An upright shaft carries and turns a sample carousel of 2.4 kg. Drive torque is 2 N m rated and 4 N m peak.

Heights are in mm from the underside of the lower bearing, upward positive:
- Two 6002 bearings, 15 mm bore, at 0–9 and 50–59. Each outer ring rests against a housing shoulder on its inward side.
- Carousel hub: underside at 100, 15 mm bore up to 156. One radial slot, 4.06 wide and 7 high, opens from the underside on one side only, so the carousel fits one way.
- Hand nut on the hub: M6 thread from 157 to 172.
- Belt pulley: 12 mm bore from −28 to −8, with a radial M5 set screw at −23.
- A fixed deck at 86–88 has a 30 mm hole round the shaft.

The user lifts the carousel off by hand. Laboratory air; 120 a year.

Bearings and hub set most diameters, and strength is not critical: 4 N m in the 12 mm end, weakened by its flat, gives about 15 MPa in shear. The shaft is turned from 303 stainless bright bar and passivated, 199 mm long.

A 20 mm collar between 59 and 100 rests on the upper bearing and carries the hub. A circlip groove just below the lower bearing stops the shaft lifting. The bearing seats are 15.005 mm for a press fit, with a 14.8 mm relief between them to shorten the pressing length.

Above the collar the shaft is 14.96 mm, so the hub slips on by hand. A 3.98 mm cross hole at 104 holds a 4 mm pin that drives the hub's slot. The top ends in an M6 thread for the nut.

The pulley seats against a step at −8; a flat 11 mm long takes its set screw. A centre hole in the lower end supports the long turning cut.

CAD program (build123d, mm):

```python
"""Spindle. z points up; the underside of the lower bearing, height 0 in the brief, lies at z = 70."""

from functools import cache
from math import cos, radians, tan
from build123d import *

RIGHT = (1, 0, 0)
PRESS = 0.02  # a dowel's hole is reamed so much under


def seats(normal, *points):
    """Places for screws: on the face under the head, with z toward the head."""
    return [Plane(origin=p, z_dir=normal).location for p in points]


def behind(places, depth):
    """The same places, so much further in and turned round: for nuts."""
    return [at * Pos(0, 0, -depth) * Rot(180, 0, 0) for at in places]


DISC_TOP = 246
HUB_FOOT = 170
HUB_POCKET = (18, 20)
BEARING = (15, 32, 9)  # 6002
BEARING_SEAT = BEARING[0] + 0.005
SPINDLE_RELIEF = BEARING[0] - 0.2
HOUSING_Z = 70
HOUSING_L = 59
SPINDLE_D, SPINDLE_FOOT, SPINDLE_TOP, PULLEY_BORE, PULLEY_Z, KNOB_THREAD = 20, 41, 240, 12, 62, 6
SPINDLE_NECK, SPINDLE_FLAT, CIRCLIP_D, CIRCLIP_GROOVE = DISC_TOP - HUB_POCKET[1] - 2, 11, 14.3, 1.1
DRIVE_PIN = (4, 20)
PIN_Z = HUB_FOOT + 4
SPINDLE_CENTRE = 4
CUT = Mode.SUBTRACT
LOW = (Align.CENTER, Align.CENTER, Align.MIN)
HIGH = (Align.CENTER, Align.CENTER, Align.MAX)


def block(x0, x1, y0, y1, z0, z1, mode=Mode.ADD):
    with Locations(((x0 + x1) / 2, (y0 + y1) / 2, (z0 + z1) / 2)):
        Box(abs(x1 - x0), abs(y1 - y0), abs(z1 - z0), mode=mode)


def turned(*profile, mode=Mode.ADD):
    """A body about z through (diameter, z) corners."""
    with BuildSketch(Plane.XZ) as section:
        Polygon(*[(d / 2, z) for d, z in profile], align=None)
    revolve(section.sketch, axis=Axis.Z, mode=mode)


def drill(places, d, depth=8, point=False):
    """Holes from the places inward; point: they end in the drill's cone."""
    with Locations(*places):
        Cylinder(d / 2, depth, align=HIGH, mode=CUT)
    if point:
        with Locations(*behind(places, depth)):
            Cone(d / 2, 0, d / 2 / tan(radians(70)), align=LOW, mode=CUT)


@cache
def make_spindle():
    seat, width, journal, end, thread = BEARING_SEAT, BEARING[2], BEARING[0] - 0.04, PULLEY_BORE - 0.02, KNOB_THREAD
    shoulder, neck, groove = HOUSING_Z + HOUSING_L, SPINDLE_NECK, HOUSING_Z - CIRCLIP_GROOVE
    with BuildPart() as spindle:
        turned((0, SPINDLE_FOOT), (end - 1, SPINDLE_FOOT), (end, SPINDLE_FOOT + 0.5), (end, PULLEY_Z), (seat - 1, PULLEY_Z), (seat, PULLEY_Z + 0.5),
               (seat, groove), (CIRCLIP_D, groove), (CIRCLIP_D, HOUSING_Z), (seat, HOUSING_Z),
               (seat, HOUSING_Z + width), (SPINDLE_RELIEF, HOUSING_Z + width + 2), (SPINDLE_RELIEF, shoulder - width - 2), (seat, shoulder - width),
               (seat, shoulder), (SPINDLE_D - 0.6, shoulder), (SPINDLE_D, shoulder + 0.3), (SPINDLE_D, HUB_FOOT - 0.3), (SPINDLE_D - 0.6, HUB_FOOT), (journal, HUB_FOOT), (journal, neck - 1), (journal - 2, neck),
               (thread - 1.4, neck), (thread - 1.4, neck + 2), (thread, neck + 2), (thread, SPINDLE_TOP - 0.8), (thread - 1.6, SPINDLE_TOP), (0, SPINDLE_TOP))
        turned((0, SPINDLE_FOOT), (SPINDLE_CENTRE, SPINDLE_FOOT), (0, SPINDLE_FOOT + SPINDLE_CENTRE * cos(radians(30))), mode=CUT)  # 60 degree centre hole
        block(PULLEY_BORE / 2 - 1, PULLEY_BORE, -PULLEY_BORE, PULLEY_BORE, SPINDLE_FOOT, SPINDLE_FOOT + SPINDLE_FLAT, CUT)
        drill(seats(RIGHT, (SPINDLE_D / 2, 0, PIN_Z)), DRIVE_PIN[0] - PRESS, SPINDLE_D)
    return spindle.part


result = make_spindle()
```
